This is the back of a height-adjustable spray tool; everything else on the 3 kg tool hangs from it. x is from the tool's middle, z from the ground at the setting drawn, 32 mm below the highest.

- It slides on a flat steel track with four fixed 8 mm bushes at x = ±56, z = 212 and 362. Their 16 mm heads hold it on.
- Travel: 64 mm down, 32 mm up, stopped at both ends.
- Guard: two 3 mm stainless side frames, inner faces at x = ±73, meet its rear face up to z = 410, permanently.
- Nozzle slide: two M5 screws at x = 0, z = 290 and 400, and an M6 clamp knob at z = 366, all from behind. A slot in the track leaves room for nuts there.
- Locking plunger: its holder has a 14 mm spigot at x = -42, z = 438.
- The track is 178 mm wide; don't overhang it.
- Paint, water, grit.

The guard frames are stainless and welded on, so the plate is 304 too: 2 mm, laser cut flat, tumbled, and passivated after welding. It measures 160 x 284 mm. That leaves 4 mm outside each guard frame for a weld and stays inside the track's edges.

Four upright slots ride on the bushes, and their ends stop the travel at 96 mm. If all four fitted closely, small errors in spacing would jam the plate. So the slots at x = 56 are 8.3 mm wide and guide it, while those at x = -56 are 9 mm and only hold it down. With the guiding bushes 150 mm apart, 0.3 mm of play lets the tool tilt by about 0.1°.

Press-in nuts take the nozzle slide's screws and the knob, since nobody can hold a loose nut behind the plate. A 14.2 mm hole locates the plunger's holder for welding.

The part in build123d (millimetres):

```python
"""Carriage plate."""

from build123d import *

THIN = 2
CLINCH = {3: (4.2, 6.3, 1.5), 4: (5.4, 7.9, 2), 5: (6.4, 8.7, 2), 6: (8.7, 11, 4)}  # self-clinching nuts: shank, body, height
TOOL_Y = -50
TOOL_RANGE = (-64, 32)
SLOT_X = 56
TOOL_GUIDES = (212, 362)
INDEX_X = -42
INDEX_Z = 438
INDEX_SPIGOT = 14
NOZZLE_GUIDES, NOZZLE_KNOB_Z = (290, 400), 366
GUIDE_D = 8
GUIDE_SLOT = 8.3
CARRIAGE_HALF, CARRIAGE_LOW, CARRIAGE_TOP = 80, 168, 452


def outline(points):
    """A face through points (u, v); a third number rounds that corner."""
    with BuildSketch() as sketch:
        Polygon(*[p[:2] for p in points], align=None)
        for u, v, radius in (p for p in points if len(p) > 2):
            fillet(sketch.vertices().sort_by_distance((u, v, 0))[0], radius)
    return sketch.sketch.face()


def plate(plane, points, t, mode=Mode.ADD):
    """Extrudes an outline from a plane."""
    extrude(plane * outline(points), amount=t, dir=plane.z_dir, mode=mode)


def rect(u0, v0, u1, v1, *radius):
    return [(u0, v0, *radius), (u1, v0, *radius), (u1, v1, *radius), (u0, v1, *radius)]


def holes(plane, spots, d, t):
    """Holes through the wall that starts on plane."""
    with Locations(*[plane.location * Pos(u, v, t / 2) for u, v in spots]):
        Cylinder(d / 2, t + 0.2, mode=Mode.SUBTRACT)


def slot(plane, a, b, w, t):
    """A slot through the wall that starts on plane, from centre a to centre b."""
    with BuildSketch() as sketch:
        SlotCenterPoint(((a[0] + b[0]) / 2, (a[1] + b[1]) / 2), b, w)
    extrude(plane * sketch.sketch, amount=t, dir=plane.z_dir, mode=Mode.SUBTRACT)


def guide_slot(plane, x, guides, travel, width=GUIDE_SLOT):
    """A slot whose ends stop the slide on its guide bushes."""
    spare = (width - GUIDE_D) / 2
    slot(plane, (x, guides[0] - travel[1] + spare), (x, guides[-1] - travel[0] - spare), width, THIN)


face = Plane.XZ.offset(-TOOL_Y - THIN)
with BuildPart() as carriage:
    plate(face, rect(-CARRIAGE_HALF, CARRIAGE_LOW, CARRIAGE_HALF, CARRIAGE_TOP, 4), THIN)
    for z in TOOL_GUIDES:
        guide_slot(face, SLOT_X, [z], TOOL_RANGE)
        guide_slot(face, -SLOT_X, [z], TOOL_RANGE, GUIDE_D + 1)  # this side only holds the plate down
    holes(face, [(INDEX_X, INDEX_Z)], INDEX_SPIGOT + 0.2, THIN)
    holes(face, [(0, z) for z in NOZZLE_GUIDES], CLINCH[5][0], THIN)
    holes(face, [(0, NOZZLE_KNOB_Z)], CLINCH[6][0], THIN)

result = carriage.part
```
